A lift carrier in a pipe crawler must stay over the middle of its scissor while it moves 59 mm up and down relative to a guide pin. The block joins the two: it runs in an upright slot 14 mm wide in the carrier's 5.5 mm aluminium wall, and turns on the 8 mm steel pin. At one end of the travel the pin's axis is 11 mm from the slot's end. A link and the pin's head leave 6.5 mm along the pin. Track pull loads the block sideways with up to 630 N, in wet and grit with little grease; 20 are needed a year.

Slow sliding on both steel and aluminium, with poor lubrication, calls for phosphor bronze. The piece is small and plain enough to mill and ream from bar.

It is 18 mm long, which leaves 2 mm at the near end of the slot. With corners rounded to 3.5 mm, 11 mm of each flank stays flat: 630 N over 11 x 5.5 mm is 10 MPa. On the pin it is 630 / (8 x 6.2) = 13 MPa.

The width is 13.94 mm, for 0.06 mm of play in the slot, and the bore is 8.06 mm. A thickness of 6.2 mm leaves 0.3 mm in all between link and pin head, so the block cannot be clamped.

The model, in CadQuery:

```python
"""Slide block."""

import cadquery as cq

PLAY = 0.06
OUTER_IN = 12.2
OUTER_T = 5
LINK_PIN_D = 8
CARRIER_HALF = 23.5

SLIDE_BLOCK = (14, 18, CARRIER_HALF - OUTER_IN - OUTER_T - 0.1)


def make_slide_block():
    """Runs in the upright slot of the carrier's inner wall"""
    width, length, t = SLIDE_BLOCK
    return (
        cq.Workplane("XY")
        .box(width - PLAY, length, t, centered=(True, True, False))
        .edges("|Z")
        .fillet(3.5)
        .faces(">Z")
        .workplane(origin=(0, 0, t))
        .hole(LINK_PIN_D + PLAY)
    )


result = make_slide_block()
```
